- Closes the left wheel well of a robot vacuum from above and holds the swinging drive arm down in its bearings.
- Datum: the arm's pivot axis. x is the distance left of the robot's centre plane, y forward, z up, mm.
- Chassis: an open box ending at z 0, with the lower half bearings. Inside, it spans x 110.5 to 147.2 and y -84.4 to 16.7, but behind y -68.4 only to x 134.2; its wall is 2 thick at the rim. Screw bosses of the same height, 5.9 across at the top, at (102, -25.2), (154.5, -58.7), (102, -73.2) and (124, 24.3).
- Arm journals: 28 across in the inner wall at x 108 to 111, 8 across in the outer wall at x 147 to 150.
- Wheel: 65 across, 18 wide, centre at x 122.5, y -49.7, z -4.7. It drops by 24 degrees of arm swing and must stop there.
- Raised, the gear case must stop at z 22.1, y -37.8, x 137.5.
- A lug on the arm, 6 long fore and aft, rises above the pivot at x 132 to 143. A spring pulls it rearward with 8.3 N at z 35.8, from an anchor at x 141.3, y -66.2.
- A microswitch with two holes 6.5 apart lies on top at (123.2, -23.1).
- Hair and dust; 50,000 a year.

Splitting the bearings at the pivot's height lets the arm drop in from above, so the housing carries the upper halves, bored 28.3 and 8.2, in its rim. That rim is also the mould's parting face. ABS is enough, because the loads are small.

The roof's top lies at z 26.3, and only over the wheel does it rise into a hood of 34.5 radius, 2 clear of the tyre. The lug passes through a slot in the roof. The slot's rear end lies at y -15: 26.3 x tan 24° = 11.7, plus 3.3 for half the lug. So it stops the falling arm at 24 degrees. A rib of 9 by 1.6 under the roof is the upper stop.

The spring's post is 7 thick. Its bending moment of 8.3 x 9.5 = 79 N mm makes about 2.5 MPa at the roof. Two pegs locate the switch.

Four ears 3 thick, each with two gussets, carry the screws around the upper stop. Collars under two of them centre the housing on the chassis's bosses, so that the half bores line up.

The model, in CadQuery:

```python
"""Left wheel housing, drawn as the right one and mirrored, so that left is -x.
The origin lies on the floor under the robot's centre; the arm's pivot axis is at y 33.2, z 37.2."""

from math import cos, radians, sin, tan
import cadquery as cq


def polar(radius, angle, about=(0, 0)):
    return (about[0] + radius * cos(radians(angle)), about[1] + radius * sin(radians(angle)))


def lean(height, angle=1.0):
    """How far a drafted face moves over this height."""
    return height * tan(radians(angle))


WALL = 2.5
THIN = 2.0
RIB = 1.6
DRAFT = 1.0
LEAST_DRAFT = 0.6
THIN_R = 0.9
PILOT, CLEAR, BOSS = 2.3, 3.2, 6.0  # 2.9 thread-forming screws
PAN_Z = 12
COLLAR_H, COLLAR_PLAY = 1.5, 0.35  # a collar under a foot centres it on its boss
SHIFT = 0.3
PINION = (0.5, 12)
FIRST, SECOND, THIRD = ((0.5, 30), (0.5, 14)), ((0.5, 38), (0.6, 13)), ((0.6, 40), (0.7, 13))
AXLE_GEAR = (0.7, 36)
CASE_T = 1.5
CASE_H = 10.5


def train(meshes, bearings):
    """Shaft centres from the output to the motor; each mesh is (wheel, pinion)."""
    centres = [(0, 0)]
    for (wheel, pinion), bearing in zip(meshes, bearings):
        centres.append(polar(wheel[0] * (wheel[1] + pinion[1]) / 2, bearing, centres[-1]))
    return centres


WHEEL_D = 65
WHEEL_Y = -16.5
WHEEL_WELL_X = (110.7, 134)
WHEEL_WELL_Y = (-51, 23)
POCKET_X = 147
ARM_X, ARM_DROP = 132.3, 24
WHEEL_MESHES = [(AXLE_GEAR, THIRD[1]), (THIRD[0], SECOND[1]), (SECOND[0], FIRST[1]), (FIRST[0], PINION)]
WHEEL_BEARINGS = (46, 3, -18, -25)  # degrees, each gear's way to the next
WHEEL_TRAIN = train(WHEEL_MESHES, WHEEL_BEARINGS)
PIVOT_Y, PIVOT_Z = WHEEL_Y + WHEEL_TRAIN[-1][0], WHEEL_D / 2 + WHEEL_TRAIN[-1][1]
SLEEVE_D = 28
TRUNNION_D = 8
BOX_Y, HOOD_Z, ROOF_Z = (WHEEL_WELL_Y[0], PIVOT_Y + 16.5), 67, 61.5
BOX_SCREWS, EAR_BEARINGS = [(102, 8), (154.5, -25.5), (102, -40), (124, 57.5)], (0, 180, 0, -90)  # round the arm's stop; each ear's way to its wall
EAR_W, EAR_T, GUSSET_H = 10.4, 3, 15
SPRING_X = ARM_X + CASE_H - 1.5
SPRING_Y = -33
SPRING_Z = 73
ANCHOR_Z = SPRING_Z + 0.7
DROP_SWITCH = (123.2, 10.1)


def outline(*corners):
    """A polygon; a third number rounds that corner."""
    points = [corner[:2] for corner in corners]
    sketch = cq.Sketch().polygon(points + points[:1])
    for x, y, radius in (corner for corner in corners if len(corner) == 3):
        sketch = sketch.vertices(cq.selectors.NearestToPointSelector((x, y, 0))).fillet(radius).reset()
    return sketch


def level(z, x=0, y=0):
    """A horizontal workplane at this height."""
    return cq.Workplane("XY", origin=(x, y, z))


def collar(seat, boss=BOSS + 0.4):
    """A ring under a foot, with a lead-in, that nests on the chassis's boss, which has this size at the chassis's floor."""
    bore = round(boss - 2 * lean(seat - PAN_Z + 1, LEAST_DRAFT) + COLLAR_PLAY, 1) / 2
    return (
        cq.Workplane("XZ")
        .polyline([
            (bore, 0),
            (bore + lean(COLLAR_H, 10), -COLLAR_H),
            (bore + RIB - lean(COLLAR_H, DRAFT), -COLLAR_H),
            (bore + RIB, 0),
        ])
        .close()
        .revolve(360, (0, 0, 0), (0, 1, 0))
    )


def wheel_box(grow=0.0):
    """Plan of the right wheel's box."""
    inner, rear, front = WHEEL_WELL_X[0] - grow, BOX_Y[0] - grow, BOX_Y[1] + grow
    middle, outer, knee = WHEEL_WELL_X[1] + grow, POCKET_X + grow, -35 - grow
    return outline((inner, rear, 1 + grow), (middle, rear, 1 + grow), (middle, knee, 4 - grow), (outer, knee, 1 + grow), (outer, front, 2.5 + grow), (inner, front, 1 + grow))


def wheel_block(grow, top, blend):
    """The box's plan, drafted up to this height and rounded there."""
    return (
        level(PIVOT_Z)
        .placeSketch(wheel_box(grow))
        .extrude(top - PIVOT_Z, taper=LEAST_DRAFT)
        .faces(">Z")
        .edges()
        .fillet(blend)
    )


def bore(diameter, start, end):
    """A bore in which an arm swings."""
    return cq.Workplane("YZ", origin=(start, PIVOT_Y, PIVOT_Z)).circle(diameter / 2).extrude(end - start)


def arch(grow):
    return cq.Workplane("YZ", origin=(100, WHEEL_Y, WHEEL_D / 2)).circle(HOOD_Z - WHEEL_D / 2 + grow).extrude(40)


def tip_r(gear, shift):
    return gear[0] * (gear[1] / 2 + 1 + shift)


def stop_slot():
    """The slot in a housing's roof whose rear end stops the dropping arm."""
    height = ROOF_Z + THIN - PIVOT_Z
    x0, x1 = ARM_X - 0.6, SPRING_X + 2.1
    y0, y1 = PIVOT_Y - lean(height, ARM_DROP) - 3 / cos(radians(ARM_DROP)), PIVOT_Y + 5
    return level(ROOF_Z - 1, (x0 + x1) / 2, (y0 + y1) / 2).rect(x1 - x0, y1 - y0).extrude(4)


def housing_ear():
    """About its screw, with a gusset on each side; the housing's wall lies toward +x."""
    half, reach = EAR_W / 2, 8
    foot = (
        cq.Workplane("XY")
        .placeSketch(outline((reach, half), (-half, half, 2), (-half, -half, 2), (reach, -half)))
        .extrude(EAR_T, taper=LEAST_DRAFT)
    )
    gussets = (
        level(EAR_T)
        .pushPoints([(2.3, side * (half - 0.1 - RIB / 2)) for side in (1, -1)])
        .rect(11, RIB)
        .extrude(GUSSET_H - EAR_T, taper=LEAST_DRAFT)
    )
    slope = (
        cq.Workplane("XZ")
        .polyline([(-half - 1, EAR_T), (-3, EAR_T), (reach - 1.5, GUSSET_H), (-half - 1, GUSSET_H)])
        .close()
        .extrude(half, both=True)
    )
    return foot.union(gussets).cut(slope).cut(cq.Workplane("XY").circle(CLEAR / 2).extrude(EAR_T))


inner, middle = WHEEL_WELL_X
roof, cheek = ROOF_Z + THIN, middle + 1

outer = (
    cq.Workplane("XZ", origin=(0, 20, 0))
    .placeSketch(outline((inner - 2.2, ROOF_Z - 1), (cheek + 1, ROOF_Z - 1), (cheek + 1, roof), (cheek, roof, THIN_R), (cheek - 0.2, HOOD_Z + 3), (inner - 2, HOOD_Z + 3)))
    .extrude(80)
    .intersect(arch(WALL))
)

room = (
    level(ROOF_Z - 4, (inner + middle - 1) / 2, -15)
    .rect(middle - inner - 1.4, 90)
    .extrude(HOOD_Z - ROOF_Z + 5, taper=DRAFT)
    .intersect(arch(0))
    .edges("not <Z")
    .fillet(THIN_R)
)

ear, third = housing_ear(), (ARM_X + CASE_H / 2, WHEEL_Y + WHEEL_TRAIN[1][0])
stop = WHEEL_D / 2 + WHEEL_TRAIN[1][1] + tip_r(THIRD[0], -SHIFT) + 0.6 + CASE_T

housing = wheel_block(WALL + 0.1, roof, THIN + THIN_R).union(outer)
for screw, bearing in zip(BOX_SCREWS, EAR_BEARINGS):
    housing = housing.union(ear.rotate((0, 0, 0), (0, 0, 1), bearing).translate((*screw, PIVOT_Z)))
for screw in BOX_SCREWS[:2]:
    housing = housing.union(collar(PIVOT_Z).translate((*screw, PIVOT_Z)))

housing = (
    housing.cut(wheel_block(0.2, ROOF_Z, THIN_R))
    .cut(room)
    .cut(bore(SLEEVE_D + 0.3, 105, 113))
    .cut(bore(TRUNNION_D + 0.2, 145, 151))
)

# the arm rides on this rib
housing = housing.union(level(stop, *third).rect(9, 1.6).extrude(ROOF_Z - stop))

post = level(ROOF_Z + 0.3, SPRING_X, SPRING_Y).circle((BOSS + 1) / 2).extrude(SPRING_Z - ROOF_Z - 1, taper=DRAFT)
neck = level(SPRING_Z - 0.7, SPRING_X, SPRING_Y).circle(5 / 2).extrude(ANCHOR_Z - SPRING_Z + 0.7, taper=DRAFT)
depth, mouth_r = ANCHOR_Z - roof, (PILOT + 0.1) / 2
pilot = cq.Solid.makeCone(
    mouth_r, mouth_r - lean(depth, 0.55), depth, cq.Vector(SPRING_X, SPRING_Y, ANCHOR_Z), cq.Vector(0, 0, -1)
)
housing = housing.union(post).union(neck).cut(cq.Workplane(obj=pilot))

pins = level(ROOF_Z + 1, *DROP_SWITCH).pushPoints([(3.25, 0), (-3.25, 0)]).circle(1.85 / 2).extrude(THIN + 3)
housing = housing.union(pins).cut(stop_slot())

result = housing.mirror("YZ")
```
